- Turns a rod's lower end round an 11.5 mm throw, on the left of a post.
- Datum: main axis at the post's middle; X to the right, throw along +Y.
- Post: left face at X = -4 mm, 8 mm deep front to rear. The crank must run against it with slight play.
- Handle shaft: comes through the post. From X = -4.2 it is a keyed tenon 4.0 mm wide and 3.5 mm high, flat side 2 mm below the axis. Its nose reaches -13.5, with a notch underneath from -12.6 to -11.
- Crankpin: enters from the left at the throw, with its shoulder at X = -22.3. Tenon 3.0 by 2.6 mm, flat side 1.6 mm below its axis, 13.5 mm long, with sideways barbs on the last 1.6 mm.
- Sleeve below the post: 6 mm to each side, its top 14 mm below the axis.
- Load: 3 N at the rod, centred at X = -24.5.
- Both joints pushed together by hand, and separable. 200 a year.

Two shafts plug into this piece from opposite sides, and the torque is 3 × 11.5 = 35 N mm. Flats in the handle's socket carry it, and flats in the crankpin's keep that pin from turning, so nothing relies on grip alone.

It prints in PLA on a flat 3 mm below the axis, which leaves floors of 1.0 and 1.4 mm under the sockets. A collar 9 mm across runs against the post with 0.2 mm of play. The web is 3.5 mm thick and starts at X = -7.5, so it passes the sleeve with 1.5 mm to spare.

The handle is caught by a leaf 0.9 mm thick that runs from the throw's boss to under the shaft's nose. It drops 0.4 mm as the nose passes, then clicks into the notch. Press it down and the handle comes out. The leaf widens toward its root, to spread the bending.

The boss is 14.8 mm long, to take the crankpin's tenon. Near its inner end the socket opens into a window where the barbs spread. The window is open below, so that tweezers can pinch them.

The part in FreeCAD (millimetres):

```python
"""Crank. Collar, hub, web and inner boss. The throw points along +Y."""

import math

import FreeCAD as App
import Part
from FreeCAD import Vector

SNUG = 0.1
END_PLAY = 0.2
CATCH_PLAY = 0.25  # behind a barb that has snapped in
EDGE = 0.3
POST_SIDE = 8
ROD_X = -24.5
THROW = 11.5
JOURNAL_R, JOURNAL_FLAT = 2.5, 2
CRANKPIN_R, CRANKPIN_FLAT = 2, 1.6
BOSS_R = 3.5
BOSS_FLAT, BOSS_BEVEL, THROW_BOSS_BEVEL = 3, 1.2, 1.6  # leaves a floor under the sockets
COLLAR_R, COLLAR_THICK = 4.5, 1.6
POST_FACE = POST_SIDE / 2 + END_PLAY
HUB_END, WEB_THICK, WEB_TOP = 11, 3.5, 2.5
THROW_BOSS_R = 4.1
BOSS_EDGE = 0.5
KEY_SIDE, KEY_TOP = 0.4, 0.8  # flats that carry the torque
NOSE_LONG = 2.5
NOSE_LIP = 0.9
LEAF_THICK, LEAF_TIP, LEAF_ROOT, LEAF_GAP, LEAF_BARB = 0.9, 1.6, 5, 0.5, 0.4  # the leaf clicks into the notch under the handle's nose
CRANKPIN_TENON = 13.5
SOCKET_SPARE = 0.3
BARB_LONG = 1.6
EYE_GAP = 4.4  # the rod's room between this boss and one on the crankpin's outer end, with some for the crank's wobble


def d_section(radius, flat):
    """A circle with a flat below."""
    half = math.sqrt(radius**2 - flat**2)
    right, left = Vector(0, half, -flat), Vector(0, -half, -flat)
    arc = Part.Arc(right, Vector(0, 0, radius), left).toShape()
    return Part.Face(Part.Wire([arc, Part.makeLine(left, right)]))


def u_section(radius, flat, bevel):
    """Half round above, square below."""
    right, left = Vector(0, radius, 0), Vector(0, -radius, 0)
    arc = Part.Arc(right, Vector(0, 0, radius), left).toShape()
    below = Part.makePolygon([
        left,
        Vector(0, -radius, bevel - flat),
        Vector(0, bevel - radius, -flat),
        Vector(0, radius - bevel, -flat),
        Vector(0, radius, bevel - flat),
        right,
    ])
    return Part.Face(Part.Wire([arc] + below.Edges))


def key_section(radius, flat):
    """A socket with four flats."""
    side, top = radius - KEY_SIDE, radius - KEY_TOP
    side_z = math.sqrt(radius**2 - side**2)
    top_y = math.sqrt(radius**2 - top**2)
    flat_y = math.sqrt(radius**2 - flat**2)
    points = [
        Vector(0, -flat_y, -flat), Vector(0, flat_y, -flat),
        Vector(0, side, -side_z), Vector(0, side, side_z),
        Vector(0, top_y, top), Vector(0, -top_y, top),
        Vector(0, -side, side_z), Vector(0, -side, -side_z),
    ]
    edges = []
    for i in range(0, 8, 2):
        start, end, following = points[i], points[i + 1], points[(i + 2) % 8]
        edges.append(Part.makeLine(start, end))
        # Where two flats meet on the circle, no arc is left between them.
        if end.distanceToPoint(following) > 1e-6:
            middle = (end + following).normalize() * radius
            edges.append(Part.Arc(end, middle, following).toShape())
    return Part.Face(Part.Wire(edges))


def extrude_x(section, start, end, y=0):
    """A length of that section, along X."""
    return section.translated(Vector(start, y, 0)).extrude(Vector(end - start, 0, 0))


def rim_at(part, x):
    """The outer edges of the face at x."""
    return [edge for edge in part.Edges if abs(edge.CenterOfMass.x - x) < 1e-4]


boss_end, boss_start = ROD_X + EYE_GAP / 2, WEB_THICK - HUB_END
leaf_x, leaf_top, catch_x = -HUB_END - LEAF_GAP, LEAF_THICK - BOSS_FLAT, NOSE_LIP + CATCH_PLAY - HUB_END - NOSE_LONG
neck = CRANKPIN_TENON - BARB_LONG - CATCH_PLAY

collar = extrude_x(d_section(COLLAR_R, BOSS_FLAT), -POST_FACE - COLLAR_THICK, -POST_FACE)
collar = collar.makeChamfer(EDGE, [edge for edge in collar.Edges if isinstance(edge.Curve, Part.Circle)])

hub = extrude_x(u_section(BOSS_R, BOSS_FLAT, BOSS_BEVEL), -HUB_END, -POST_FACE - EDGE)
hub = hub.makeChamfer(EDGE, rim_at(hub, -HUB_END))

boss = extrude_x(u_section(THROW_BOSS_R, BOSS_FLAT, THROW_BOSS_BEVEL), boss_end, boss_start, THROW)
boss = boss.makeChamfer(BOSS_EDGE, rim_at(boss, boss_end) + rim_at(boss, boss_start))

web = Part.makeBox(WEB_THICK, THROW, BOSS_FLAT + WEB_TOP, Vector(-HUB_END, 0, -BOSS_FLAT))

journal_socket = extrude_x(key_section(JOURNAL_R, JOURNAL_FLAT), -HUB_END, -POST_FACE)

# The leaf runs from the boss to under the handle's nose.
leaf = Part.Face(Part.makePolygon([
    Vector(leaf_x, 0, -BOSS_FLAT),
    Vector(leaf_x, THROW, -BOSS_FLAT),
    Vector(leaf_x - LEAF_ROOT, THROW, -BOSS_FLAT),
    Vector(leaf_x - LEAF_TIP, 0, -BOSS_FLAT),
    Vector(leaf_x, 0, -BOSS_FLAT),
])).extrude(Vector(0, 0, LEAF_THICK))
barb = Part.Face(Part.makePolygon([
    Vector(catch_x, 0, leaf_top),
    Vector(leaf_x, 0, leaf_top),
    Vector(catch_x + EDGE, 0, LEAF_BARB - JOURNAL_FLAT),
    Vector(catch_x, 0, LEAF_BARB - JOURNAL_FLAT),
    Vector(catch_x, 0, leaf_top),
])).extrude(Vector(0, LEAF_TIP, 0))

# The crankpin's barbs spread in a window, where tweezers can pinch them.
crankpin_socket = extrude_x(key_section(CRANKPIN_R, CRANKPIN_FLAT), boss_end, boss_end + neck, THROW)
window = Part.makeBox(
    CRANKPIN_TENON + SOCKET_SPARE - neck,
    2 * (CRANKPIN_R + SNUG),
    BOSS_FLAT + CRANKPIN_R - KEY_TOP + SNUG,
    Vector(boss_end + neck, THROW - CRANKPIN_R - SNUG, -BOSS_FLAT),
)

crank = collar.fuse([hub, boss, web, leaf, barb]).removeSplitter()
crank = crank.cut(journal_socket).cut(crankpin_socket).cut(window).removeSplitter()

result = crank
Part.show(result)
```
